Water on the bench must not get into a robot arm's foot from below. A flat steel plate of Ø100.6 closes the foot against a ring-shaped face, Ø84.6 inside and Ø101 outside. With the screws tightened, the gap between them is 0.8 mm.

Eight M2.5 screws pass up through the plate, and each could leak. From the centre, with x toward the cable outlet, four lie on a 92 mm circle at 67.5° and every 90° on. Two are at x = 11, y = ±11, and two at x = 30.5, y = ±9; these four hold two fittings above the plate. The firm wipes the arm with water and mild cleaner after each hire. Design the seal; 3,000 a year.

A ring would seal the rim but not the four inner screws, so the gasket is a whole disc of Ø100.6, the same as the plate. It also lies under the two fittings.

The sheet is 1 mm thick and is squeezed to 0.8 mm, a fifth of its height. That presses it along an 8 mm wide track on the foot's rim. The eight holes are Ø2.5, the size of the screws, so the rubber closes on their shanks as it is squeezed.

EPDM bears water and mild cleaners well. It would swell in oil, but here it meets only water and cleaner. A steel-rule die cuts outline and holes in one stroke and costs little at this volume.

The model, in build123d:

```python
"""Floor gasket. Covers the whole plate: it seals the rim, and its holes close on the screws' shanks.
Here the cable outlet lies at 225 degrees from x, not on x as in the brief; z = 0 is on the plate."""

import math
from build123d import *

RUBBER_T = 1


def sin(angle):
    return math.sin(math.radians(angle))


def cos(angle):
    return math.cos(math.radians(angle))


def polar(radius, angle, z=0):
    return Vector(radius * cos(angle), radius * sin(angle), z)


CABLE_ANGLE = 225
FLOOR_R = 50.5
FLOOR_PCD = 92
FLOOR_ANGLES = (22.5, 112.5, 202.5, 292.5)
BLOCK_AT = 11
BLOCK_SCREWS = 22
ANCHOR_AT = 30.5
ANCHOR_SCREWS = 18


def block_points(z, at=BLOCK_AT, apart=BLOCK_SCREWS):
    return [(Rot(0, 0, CABLE_ANGLE) * Pos(at, side * apart / 2, z)).position for side in (-1, 1)]


def anchor_points(z):
    return block_points(z, ANCHOR_AT, ANCHOR_SCREWS)


def floor_points(z):
    return [polar(FLOOR_PCD / 2, angle, z) for angle in FLOOR_ANGLES]


def floor_holes():
    return floor_points(0) + block_points(0) + anchor_points(0)


with BuildPart() as gasket:
    with BuildSketch():
        Circle(FLOOR_R - 0.2)
        with Locations(*floor_holes()):
            Circle(1.25, mode=Mode.SUBTRACT)
    extrude(amount=RUBBER_T)

result = gasket.part
```
